An energy chain with hoses rolls in and out of a steel trough beside a lifting frame. Your part carries the trough on the frame's upright web.

Measured from the web's outer face, the trough is 100 wide with its middle 192.5 out, and its flat underside is the height datum. It is 1,820 long and rests on three supports, 740 and 860 apart. The web is 15 mm S355, and both it and the trough can be welded to. Containers come up to 160 mm below the datum, so keep everything within 100.

Trough, chain and hoses weigh about 45 kg. The frame lands hard on containers many times an hour: count 1 kN on each support at the trough's middle. Outdoors, painted. 900 a year.

Here a plain cantilever is enough: a flat bar that stands out from the web on edge, with the trough on top. It is S355 of 40 x 12, sawn to length, without holes, as both ends are welded.

Its length is 242.5, which reaches exactly to the trough's outer edge. The trough is held across its full width, and nothing sticks out past it to catch a hose.

On edge the bar uses its height where the load is. The bending moment at the web is 1 kN x 192.5 mm, and the section modulus 12 x 40² / 6 = 3,200 mm³, so it bears 60 MPa. Laid flat, the same bar would bear 200. Its 40 mm of depth stays well inside the 100 allowed above the containers.

The model, in build123d:

```python
"""Trough bracket. z points out from the web's outer face and y up; the trough's underside lies at y = 20."""

from functools import cache
from build123d import *

WEB_T = 15
SPREADER_IN = 302.5
CHAIN_Y = -510
TROUGH_W = 100
S355 = "structural steel S355"
BLACK = "#17191b paint"
STAND = (Align.CENTER, Align.CENTER, Align.MIN)
PIECES = {}


def name_of(make):
    return make.__name__.removeprefix("make_").replace("_", " ").capitalize()


def listed(**entry):
    def note(make):
        PIECES[name_of(make)] = entry if "bought" in entry else {"folder": make.__name__.removeprefix("make_"), **entry}
        return cache(make)
    return note


def made(material, finish, **more):
    return listed(material=material, finish=finish, **more)


@made(S355, BLACK)
def make_trough_bracket():
    with BuildPart() as part:
        Box(12, 40, -CHAIN_Y + TROUGH_W / 2 - SPREADER_IN - WEB_T, align=STAND)
    return part.part


result = make_trough_bracket()
```
